Once a gripper's speed has been set, something has to keep the adjusting needle from creeping under vibration at 90 cycles a minute. That is this part's whole job.

It goes on the needle's M2.5 x 0.35 thread and bears on the end of the needle's holder, a brass hexagon 5 mm across flats. From that end face, the needle stands out 3.8 mm at its normal setting and 2.75 mm when shut. A screwdriver slot 0.7 mm deep in its tip must stay reachable in both cases, while a spanner holds your part. The tightening is light, by hand. Oil mist may reach it. We need 1,500 a year.

A thin hexagon nut does this, with both faces alike so that it cannot go on the wrong way round. It is 1.8 mm high, about five pitches of the fine thread. With the needle shut, 0.95 mm of its tip still shows, more than the 0.7 mm depth of the slot.

I make it 4.5 mm across flats, a little smaller than the holder, so that it bears wholly on the holder's end and each takes its own spanner.

It is turned from hexagon brass bar, which gives the flats for nothing, and its corners are chamfered at 30° on both sides. Nickel plating protects it from the mist.

CAD program (OpenSCAD, mm):

```openscad
// Lock nut.

$fn = 96;

M2_5_FINE = [2.5, 0.35];
NUT_AF = 4.5;
NUT_H = 1.8;
CROWN_INSET = 0.2;

// The 30 degree chamfer on a hexagon's corners: its inner diameter, its outer diameter and its height.
face_d = NUT_AF - CROWN_INSET;
corner_d = NUT_AF / cos(30) + CROWN_INSET;
bevel = (corner_d - face_d) / 2 * tan(30);

// The outline of a round piece, from [diameter, z] corners.
module half_section(corners) {
    polygon([for (c = corners) [c[0] / 2, c[1]]]);
}

module nut() {
    intersection() {
        linear_extrude(height = NUT_H)
            circle(d = NUT_AF / cos(30), $fn = 6);
        rotate_extrude()
            half_section([
                [M2_5_FINE[0], 0],
                [face_d, 0],
                [corner_d, bevel],
                [corner_d, NUT_H - bevel],
                [face_d, NUT_H],
                [M2_5_FINE[0], NUT_H]
            ]);
    }
}

nut();
```
